Under each fork of a pallet stacker, small polyurethane wheels run in pairs between two rocker plates. Design the axle of one wheel.

- Wheel: 70 mm wide, with a 6204 ball bearing flush in each end. The inner rings have a 20 mm bore, are 14 mm wide, and stand still while the wheel turns.
- A 2 mm shim lies outside each bearing.
- Rocker plates: 10 mm thick, with 16 mm reamed holes and inner faces 74 mm apart. The axle also has to hold the two plates together at that distance.
- The fixed cheeks of the leg stand outside the rocker, 96 mm apart.
- Load: 3.2 kN standing, 4.9 kN at worst.
- The workshop changes wheels with a small press.
- Needed: 1,200 a year.

The bearings fix the middle at 20 mm and the plates fix the ends at 16 mm, so the axle is a stepped pin turned from C45 and blackened.

The middle is 74 mm long: the wheel's 70 mm and two shims. Its shoulders set the plates' distance. It is turned to 19.99 mm, and the bearings slide on by hand. That is right for inner rings that stand still.

The ends are 16.04 mm, a press fit in the plates, which joins the rocker without screws. Overall it is 94 mm long, flush with the plates and 1 mm clear of each cheek.

Strength is no problem. Each plate carries 2.45 kN, 14 mm from the bearing's middle, which gives 34 N·m and 44 MPa in the 20 mm part. Chamfers of 1 mm and 0.5 mm lead the plates and bearings on.

The part in CadQuery (millimetres):

```python
"""Load axle."""

import cadquery as cq

BEARING_BORE = 20
SPACER_T = 2
ROCKER_T = 10
LOAD_WHEEL_W = 70
AXLE_END = 16
ROCKER_HALF = LOAD_WHEEL_W / 2 + SPACER_T


def round_bar(d, half_length, bevel):
    """Round bar along Z, centred on the origin, with both ends chamfered."""
    return (
        cq.Workplane("XY")
        .cylinder(2 * half_length, d / 2)
        .edges("%CIRCLE")
        .chamfer(bevel)
    )


axle = round_bar(AXLE_END + 0.04, ROCKER_HALF + ROCKER_T, 1)
axle = axle.union(round_bar(BEARING_BORE - 0.01, ROCKER_HALF, 0.5))  # g6: the inner rings stand still, and slide on

result = axle
```
